The relays and fuses of a laboratory robot sit in a box on its column. This part closes the box and carries the emergency stop.

- The box's open face is 160 × 124 mm with 6 mm corner radii.
- From the centre of that face, four posts for 2.9 mm tapping screws stand at ±73 mm in x and ±55 mm in y.
- The stop button needs a 22 mm panel hole at x = 46, y = −14 mm. Its collar is 28 mm across outside and its ring nut 29 mm inside; its thread is 12 mm long and the nut 5 mm thick.
- At least 12 cm² of opening lets warm air out. No opening besides the button's hole is wider than 4 mm.
- People strike the button with the palm.
- Two a year, for dry rooms.

The lid is a flat plate, so it is printed flat in ABS, which needs no supports and no tool. It follows the box's outline and is 6 mm thick, which leaves 1 mm of the button's thread beyond its 5 mm nut. Four 3.2 mm holes clear the screws. The button's hole is drawn at 22.5 mm; such buttons take 22.3 to 22.7 mm. At 22 mm it would be no wider than the M22 thread, and would print tighter still, so the button wouldn't go in.

Air leaves through 21 slots of 26 × 3 mm in three columns. Each opens about 76 mm², together 16 cm², and at 3 mm wide they keep fingers out. The ribs between the rows are 5 mm. The slots end at x = 23 mm, while the ring nut begins at 31.5, so the button stands in an unbroken field. At 3 mm that field would be too thin for the blow of a palm. Take a hard one as 250 N at the edge of the 22.5 mm hole, where the plate bends hardest. Even a disc that ends at the box's nearest wall, 31 mm from the button's centre, would see 6 × 250 / (2π × 3²) × (1.35 × ln(31/11.25) × 31² / (31² − 11.25²) + 0.325) = 50 MPa there. Printed ABS breaks at about 30 MPa, and the other walls are farther off. At 6 mm even a disc out to the farthest wall, 123 mm away, sees 6 × 250 / (2π × 6²) × (1.35 × ln(123/11.25) × 123² / (123² − 11.25²) + 0.325) = 24 MPa. The lid takes screws 13 mm long.

The part in CadQuery (millimetres):

```python
"""Control lid."""

import cadquery as cq

CLEAR = {2: 2.4, 2.2: 2.5, 2.9: 3.2, 3: 3.4, 3.5: 4, 4: 4.5, 5: 5.5, 6: 6.6, 8: 8.4}
BOX = (160, 56, 124)
BOX_LID = 6  # for the blow of a palm on the stop button
STOP_AT = (46, -14)


def pair(x, *rest):
    return [(x, *rest), (-x, *rest)]


def box_corners():
    return [(x, z) for z in (BOX[2] / 2 - 7, 7 - BOX[2] / 2) for x, in pair(BOX[0] / 2 - 7)]


result = (
    cq.Workplane("XY")
    .box(BOX[0], BOX[2], BOX_LID, centered=(True, True, False))
    .edges("|Z")
    .fillet(6)
    .faces(">Z")
    .workplane(origin=(0, 0, 0))
    .pushPoints(box_corners())
    .hole(CLEAR[2.9])
    .pushPoints([STOP_AT])
    .hole(2 * 11.25)  # panel hole of the stop button, clear of its M22 thread
    .center(-24, 0)
    .rarray(34, 8, 3, 7)
    .slot2D(26, 3)
    .cutThruAll()
)
```
